- Top, back and floor of a sealed battery case, used in rain; 10,000 a year.
- Datum: x right and y back from the module's centre, z up from the ground.
- Side walls, 1.5 thick, start at x = -215.5 and 247.5; the front frame at y = -55. Outer faces: back y = 118.5, floor z = 41, top z = 490.
- Door hinges: 3.2 rivets at x = -254.9, z = 80 ± 12 and 460 ± 12.
- The right cover hangs on two tabs with lower edges at z = 72 and 422, crossing the back's plane at x = 259 to 263.
- A straight driver passes from behind at x = -225 and 257, z = 177, 319, 461.
- M5 nuts in the top: (-118.5, 48), (-7.5, 48), (202, -32.5), (202, 78.5), (-133, 36), (-133, 106), (115, -23), (115, 47). M4 studs: (-135, -42), (0, -40), (-165, -34). M20 port: (-161, 96).
- Feet above have funnels at (-203, 80) and (235, -20): 16.5 mm across at the sole, narrowing to 8.2 mm at 2.2 mm up, and 4.6 mm deep in all.
- 1,000 N on top; 1,060 N pull per handle, shared with stiffeners beneath.

One sheet can make all three faces, with only two bends and no seam along the back. I take 1.5 mm DC01, blanked and formed in a die, folded on the brake and powder coated with the welded case.

The back runs on past both walls as wings. The left one takes the hinge rivets. The right one has two lipped cradles, 0.2 mm below the cover's tabs, so the cover hangs while its screws go in. Reliefs 2 mm wide and 6 long free the wings from the bends. Driver holes of 10 mm line up with the screws; on the right they run out at the wing's edge as notches.

The two stacking locators are pressed up from the sheet as hollow cones, 3.5 high and 5 across at the tip, so they add no parts and no holes to seal. Two half-sheared pegs, 4 mm across, stand 0.8 below the top to place a stiffener and the welding jig. The nut holes are 6.4 mm, for closed clinch nuts that keep water out.

The part in CadQuery (millimetres):

```python
"""Case shell."""

import cadquery as cq

WIDTH, HEIGHT, DEPTH = 540, 490, 240
FRONT, BACK = -DEPTH / 2, DEPTH / 2
SHEET = 1.5  # case and side covers; also their inside bend radius
RELIEF, RELIEF_L = 2, 6  # width of a bend relief, and its length in the case's back
CLINCH_HOLE = {3: 4.2, 4: 5.4, 5: 6.4, 6: 8.7}
COVER_DEEP = 60
RIM_Y = FRONT + COVER_DEEP
CASE_X, CASE_W = 16, 466  # off centre, so that the left cable channel is the wide one
CASE_LEFT, CASE_RIGHT = CASE_X - CASE_W / 2, CASE_X + CASE_W / 2
INNER_LEFT, INNER_RIGHT = CASE_LEFT + SHEET, CASE_RIGHT - SHEET  # the walls lie on the cut edges of top and floor
CASE_FLOOR = 41  # clears the handles of a module below
CASE_BACK = BACK - SHEET
GASKET_GAP = 3.5
GASKET_W = 16
FRAME_Y = RIM_Y + GASKET_GAP  # sealing face of the case
TUB_Y = FRAME_Y + SHEET
CEILING = HEIGHT - SHEET
WING_LEFT, WING_RIGHT = -259, 258  # the back runs on behind both channels
LID_SCREWS = [(x, z) for x in (CASE_LEFT - GASKET_W / 2, CASE_RIGHT + GASKET_W / 2) for z in (35, 177, 319, 461)]  # all in the side channels
DRIVER_HOLE = 10  # in the wings, in line with the lid screws
TUB_MID = 30
FOOT_IN, FOOT_OFF = 14, 50  # from a wall's outer face, and from the middle of its rail
LOCATORS = [(CASE_X + s * (CASE_W / 2 - FOOT_IN), TUB_MID - s * FOOT_OFF) for s in (-1, 1)]  # enter two feet of the module above
LOCATOR_D, LOCATOR_H = 5, 3.5
PEGS, PEG_D, PEG_H = [(234, 83), (-32, 107)], 4, 0.8  # half-sheared, to locate the handle doubler and the welding jig
TIE_STUD, SENSOR_STUD, BOND_STUD = (-135, -42), (0, -40), (-165, -34)
TOP_STUDS = [TIE_STUD, SENSOR_STUD, BOND_STUD]
HOOK_W = 16
HOOK_Z = (80, 430)
CRADLE_L, CRADLE_H, CRADLE_LIP, CRADLE_PLAY = 8.5, 8, (2.5, 2), 0.2  # on the wing, under each tab; lip: wide, high
HINGE_KNUCKLE = 4.6
HINGE_HOLES, HINGE_HOLE = [(11.3, -12), (11.3, 12)], 3.3  # from the pin, along the pin
HINGE_Z = (80, 460)
HINGE_X = -WIDTH / 2 + SHEET + HINGE_KNUCKLE / 2
HANDLE_BOLTS = 111
HANDLES = [(-63, 48, 1, 0), (202, 23, 0, 1)]  # middle, and direction in x and y
BRACKET_SCREWS = [(12, -35), (12, 35)]
BRACKETS = [(-145, 71), (103, 12)]
PORT_AT = (-161, 96)
DATA_D = 20
GLAND_PLAY = 0.3


def plate(x0, x1, z0, z1):
    """A rectangle of the back sheet between its edges."""
    return cq.Workplane("XY", origin=(x0, CASE_BACK - SHEET, z0)).box(x1 - x0, SHEET, z1 - z0, centered=False)


def back_holes(places, d):
    """Cutters for round holes through the back sheet."""
    return cq.Workplane("XZ", origin=(0, CASE_BACK, 0)).pushPoints(places).circle(d / 2).extrude(SHEET)


def rod(d, z0, z1, places):
    """Upright cylinders."""
    return cq.Workplane("XY", origin=(0, 0, z0)).pushPoints(places).circle(d / 2).extrude(z1 - z0)


def locators(z):
    """The cones of the locators, standing at height z."""
    cone = cq.Solid.makeCone(LOCATOR_D / 2 + LOCATOR_H, LOCATOR_D / 2, LOCATOR_H)
    return cq.Workplane("XY", origin=(0, 0, z)).pushPoints(LOCATORS).eachpoint(lambda loc: cone.moved(loc), True)


HANDLE_BOLT_PLACES = [(x + s * HANDLE_BOLTS / 2 * dx, y + s * HANDLE_BOLTS / 2 * dy) for x, y, dx, dy in HANDLES for s in (-1, 1)]
BRACKET_SCREW_PLACES = [(x + u, y + v) for x, y in BRACKETS for u, v in BRACKET_SCREWS]
TOP_NUTS = HANDLE_BOLT_PLACES + BRACKET_SCREW_PLACES

(lip_w, lip_h), tip = CRADLE_LIP, WING_RIGHT + CRADLE_L

# floor, back and top, folded from one sheet
hollow = (
    cq.Workplane("XY", origin=(INNER_LEFT, TUB_Y, CASE_FLOOR + SHEET))
    .box(INNER_RIGHT - INNER_LEFT, CASE_BACK - SHEET - TUB_Y, CEILING - CASE_FLOOR - SHEET, centered=False)
    .edges("|X and >Y")
    .fillet(SHEET)
)
shell = (
    cq.Workplane("XY", origin=(INNER_LEFT, TUB_Y, CASE_FLOOR))
    .box(INNER_RIGHT - INNER_LEFT, CASE_BACK - TUB_Y, HEIGHT - CASE_FLOOR, centered=False)
    .edges("|X and >Y")
    .fillet(2 * SHEET)
    .cut(hollow)
)

# wings, relieved at both bends
shell = (
    shell.union(plate(WING_LEFT, WING_RIGHT, CASE_FLOOR + RELIEF_L, HEIGHT - RELIEF_L))
    .union(plate(WING_LEFT, INNER_LEFT - RELIEF, CASE_FLOOR, HEIGHT))
    .union(plate(INNER_RIGHT + RELIEF, WING_RIGHT, CASE_FLOOR, HEIGHT))
)
for z in HOOK_Z:  # the side cover hangs in these
    seat = z - HOOK_W / 2 - CRADLE_PLAY
    shell = shell.union(plate(tip - CRADLE_L, tip, seat - CRADLE_H, seat)).union(plate(tip - lip_w, tip, seat, seat + lip_h))
shell = shell.cut(back_holes(LID_SCREWS, DRIVER_HOLE))
shell = shell.cut(back_holes([(HINGE_X + u, z + v) for z in HINGE_Z for u, v in HINGE_HOLES], HINGE_HOLE))

# top
shell = shell.union(locators(HEIGHT)).cut(locators(CEILING))
shell = shell.union(rod(PEG_D, CEILING - PEG_H, CEILING, PEGS)).cut(rod(PEG_D, HEIGHT - PEG_H, HEIGHT, PEGS))
shell = (
    shell.cut(rod(CLINCH_HOLE[5], CEILING, HEIGHT, TOP_NUTS))
    .cut(rod(4, CEILING, HEIGHT, TOP_STUDS))
    .cut(rod(DATA_D + GLAND_PLAY, CEILING, HEIGHT, [PORT_AT]))
)

result = shell
```
